Two disc springs in series clamp the tool lock of a lathe turret. They sit on its main shaft between two seats of one design, which pass on their force.

- Springs: 80 mm outside, 41 mm bore, 5 mm thick. Their inner edges press on the seats, and they must stay centred. The pair is 11.5 mm high as fitted and 10 mm if pressed flat.
- Force: 25.5 kN locked, 19 kN unlocked, up to four changes a minute.
- Shaft: 35 mm diameter; the seats must slide on it.
- In front: a thrust washer, 40 mm bore and 60 mm outside. Unlocked, the front seat lands on a shaft shoulder that is flat out to 39 mm diameter.
- Behind: a locknut with a 46 mm face, which must stand 23 to 31 mm behind the washer.
- Everything runs in gear oil.
- 1,000 seats a year.

The seat takes 25.5 kN along a 41 mm circle and must hand it on to a washer, a nut or a narrow shoulder. It is a flanged ring, turned from 42CrMo4 bar and hardened.

- **Flange, 60 x 8 mm.** Its face meets the washer out to 59 mm diameter, at a mean pressure of 25,500 / 1,477 mm² = 17 MPa. Two flanges and the springs add up to 27.5 mm, which puts the nut near the middle of its range.
- **Shoulder contact.** The bore's chamfer leaves a ring from 36.3 to 39 mm. Unlocked, it carries 19,000 / 160 mm² = about 120 MPa, which 42CrMo4 bears easily.
- **Collar, 40.5 mm diameter and 4.5 mm long.** It centres the spring with 0.25 mm a side. Two collars take 9 mm, so they stay 1 mm apart even if the springs are pressed flat.
- **Bore, 35.3 mm.** It slides on the shaft with 0.15 mm a side.
- **Hardness, about 55 HRC.** The spring's edge loads the flange with 25,500 / (π x 41) = 198 N per mm and rubs at every change. Plain 42CrMo4 bar, at about 30 HRC, is softer than the springs, at 42 to 52 HRC, and would wear, which slackens the clamp. So the seat is quenched in oil after turning and tempered at only about 180 °C, which leaves it harder than the springs. Hardening can warp the ring by a few hundredths of a millimetre, so the flange is turned 0.2 mm too thick and its flat face is then ground true to 8 mm. Bore and collar have play enough to stay as turned.

The model, in build123d:

```python
"""Spring seat, of 42CrMo4 hardened and tempered to about 55 HRC; its flat face is ground afterwards."""

from math import radians, tan
from build123d import *

EDGE, LEAD_IN = 0.5, 25  # chamfer; angle in degrees of a seal's lead-in, which this part does not have


def stepped(*steps, bore=False):
    """The (r, z) line of steps (diameter, z at its end), with its ends and shoulders chamfered.
    A third number is the height of a seal's lead-in, where a shaft's step ends or a bore's begins."""
    way, start, line = -1 if bore else 1, 0, []
    for k, (d, end, *lead) in enumerate(steps):
        first, last = (n in (-1, len(steps)) or way * (d - steps[n][0]) > 3 * EDGE for n in (k - 1, k + 1))
        cone = (lead[0], round(lead[0] / tan(radians(LEAD_IN)), 1)) if lead else (EDGE, EDGE)
        (r0, z0), (r1, z1) = [(EDGE, EDGE), cone][::way]
        line += [(d / 2 - way * r0, start), (d / 2, start + z0)] if first else [(d / 2, start)]
        line += [(d / 2, end - z1), (d / 2 - way * r1, end)] if last else [(d / 2, end)]
        start = end
    return line


SEAT_T = 8
SEAT_L = 12.5
NECK_D = 35
SEAT_OUT, SEAT_IN = stepped((60, SEAT_T), (40.5, SEAT_L)), stepped((NECK_D + 0.3, SEAT_L), bore=True)
outside = SEAT_OUT
inside = SEAT_IN

with BuildPart() as part:
    with BuildSketch(Plane.XZ):
        Polygon(*outside, *reversed(inside or [(0, outside[0][1]), (0, outside[-1][1])]), align=None)
    revolve(axis=Axis.Z)

result = part.part
```
